Filament in a 3D printer's feeder is pinched between a driven wheel and a free roller. This lever carries the roller and opens by thumb.

Datum: motor axis and face; x right, y rearward, z up.

- Pivot: fixed 3 mm pin at x −14, z −6, in a pocket from y = 5 to 18.7.
- Roller: bearing 3 × 10 × 4, centre x −10.1, y 14.5, z −17 at rest. It must retreat 1 mm to load filament.
- Rest stop: housing face at x = −7.6, z −10 to −2.
- Spring: 6 mm outside, 10 long, from x = −18 to −8 at y 14.5, z 5. It pushes left with 44 N when filament is in.
- A gear of 13.25 mm radius turns about x 0, z −17, from y 5.5 to 9.5.
- The pocket's floor is at z = −22.5, its roof at 11.5. A cover's outer face is at x = −23.3, open from z −12 to 12.5; above z 16.5 it slopes inward at 45°. Outside it, an air duct leaves the lever room down to z = 4 and out to x = −30, where the duct's wall rises to z = 9.
- 20 a year.

Spring and roller both act 11 mm from the pivot, so the spring's 44 N arrives unchanged at the filament. The lever is milled from 6061 aluminium and anodised.

The gear fills the front of the pocket, so the lever proper is 8 mm wide and lies behind it, from y = 10.5 to 18.5. A 7 mm boss round the pivot reaches forward to y = 5.3 and stops the lever from sliding on its pin. It passes the gear with about 1 mm.

A 4.4 mm fork holds the roller on a pressed 3 mm pin. The spring's seat is open to the rear, so the lever slides in over the fitted spring.

Beyond the seat, a tab comes out through the cover's opening and turns up outside it. The thumb works about 20 mm from the pivot and needs 44 × 11 / 20 = 24 N to start, and more as the spring closes. At the start the 3 mm wall behind the spring sees 24 × 9.25 / 12 = 18.5 MPa.

The model, in build123d:

```python
"""Idler lever."""

from functools import cache
from math import radians, tan
from build123d import *

PRESS = 0.02
LEAD_IN = 0.3
FRONT_T = 5
BODY_W = 42.4
MODULE = 0.5
PINION_TEETH = 17
GEAR_TEETH = 51
DRIVE_Z = -MODULE * (PINION_TEETH + GEAR_TEETH) / 2
FILAMENT_Y = 14.5
LEVER_W = 8
LEVER_ROOM = 18.7
LEVER_PIVOT = (-14, -6)
LEVER_IDLER_X = -10.1
LEVER_STOP = -7.6
LEVER_TAB = -25.4
LEVER_SPRING_Z = 5
LEVER_SPRING_X = -18
LEVER_SPRING_D = 6
PIVOT_BORE, PIVOT_BOSS, FORK_W, FORK_FLOOR = 3.1, 7, 4.4, DRIVE_Z + 5.5
SPRING_SEAT = LEVER_SPRING_D + 0.4
WINDOW_BOTTOM = -22.5
ADD = Mode.ADD
CUT = Mode.SUBTRACT
X, Y, Z = Vector(1, 0, 0), Vector(0, 1, 0), Vector(0, 0, 1)
SKETCH_PLANES = {"x": (Plane.YZ, X), "y": (Plane.XZ, Y), "z": (Plane.XY, Z)}


def about(size, middle=0):
    return middle - size / 2, middle + size / 2


def block(x, y, z, mode=ADD):
    with Locations((x[0], y[0], z[0])):
        Box(x[1] - x[0], y[1] - y[0], z[1] - z[0], align=Align.MIN, mode=mode)


def outline(points):
    """A sketch through points (a, b), or (a, b, corner radius)."""
    with BuildSketch() as sketch:
        Polygon(*[p[:2] for p in points], align=None)
        for a, b, radius in (p for p in points if len(p) == 3):
            fillet(sketch.vertices().sort_by_distance((a, b, 0))[0], radius)
    return sketch.sketch


def prism(sketch, axis, span, mode=ADD):
    """Extrudes a sketch, or an outline's points, over a span of the axis. Along x it is drawn in (y, z), along y in (x, z)."""
    plane, way = SKETCH_PLANES[axis]
    drawn = outline(sketch) if isinstance(sketch, list) else sketch
    extrude(Pos(way * span[0]) * (plane * drawn), amount=span[1] - span[0], dir=way, mode=mode)


def rounds(d, axis, span, points=((0, 0),), mode=ADD):
    with BuildSketch() as circles:
        with Locations(*points):
            Circle(d / 2)
    prism(circles.sketch, axis, span, mode)


def holes(d, axis, span, points=((0, 0),)):
    rounds(d, axis, span, points, CUT)


def turned(points, at=Plane.XY, mode=ADD):
    """Revolves an outline of (radius, z) about the z axis of at."""
    revolve(at * (Plane.XZ * outline(points)), Axis(at.origin, at.z_dir), mode=mode)


def countersink(head_d, point, way, angle=90):
    """A cone for a screw head that lies flush at point, or a lead-in; way points out of the face."""
    turned([(0, 0), (head_d / 2, 0), (0, -head_d / 2 / tan(radians(angle / 2)))], Plane(point, z_dir=way), CUT)


def lever_outline():
    """Fork below the pivot, spring seat and thumb tab above it."""
    return [(-16.5, -17, 3), (-12, -20.8, 2), (-6.5, -20.8, 2), (-6.5, -14, 1), (LEVER_STOP, -11.5, 2.2), (LEVER_STOP, -8), (-11, -2.5, 2), (-16, 0, 2.2), (-16, 9.5, 1),
            (LEVER_TAB, 9.5, 2.2), (LEVER_TAB, 19, 1), (-29, 19, 1), (-29, 6, 2), (-21, 6, 2.2), (-21, -3, 4), (-18, -9, 4)]


def spring_seat():
    """Open to the rear, so that the lever slides in over the spring."""
    with BuildSketch() as seat:
        with Locations((FILAMENT_Y + LEVER_W / 4, LEVER_SPRING_Z)):
            SlotCenterToCenter(LEVER_W / 2, SPRING_SEAT)
    return seat.sketch


@cache
def make_idler_lever():
    """Its spring presses the 623 bearing on the filament with 44 N."""
    span = about(LEVER_W, FILAMENT_Y)
    with BuildPart() as lever:
        prism(lever_outline(), "y", span)
        rounds(PIVOT_BOSS, "y", (FRONT_T + 0.3, span[0]), [LEVER_PIVOT])
        block((-BODY_W / 2, 0), about(FORK_W, FILAMENT_Y), (WINDOW_BOTTOM, FORK_FLOOR), CUT)
        holes(PIVOT_BORE, "y", (FRONT_T, LEVER_ROOM), [LEVER_PIVOT])
        holes(3 - PRESS, "y", span, [(LEVER_IDLER_X, DRIVE_Z)])
        for x, z in (LEVER_PIVOT, (LEVER_IDLER_X, DRIVE_Z)):
            countersink(3 + 2 * LEAD_IN, (x, span[1], z), Y)
        prism(spring_seat(), "x", (LEVER_SPRING_X, LEVER_STOP), CUT)
    return lever.part


result = make_idler_lever()
```
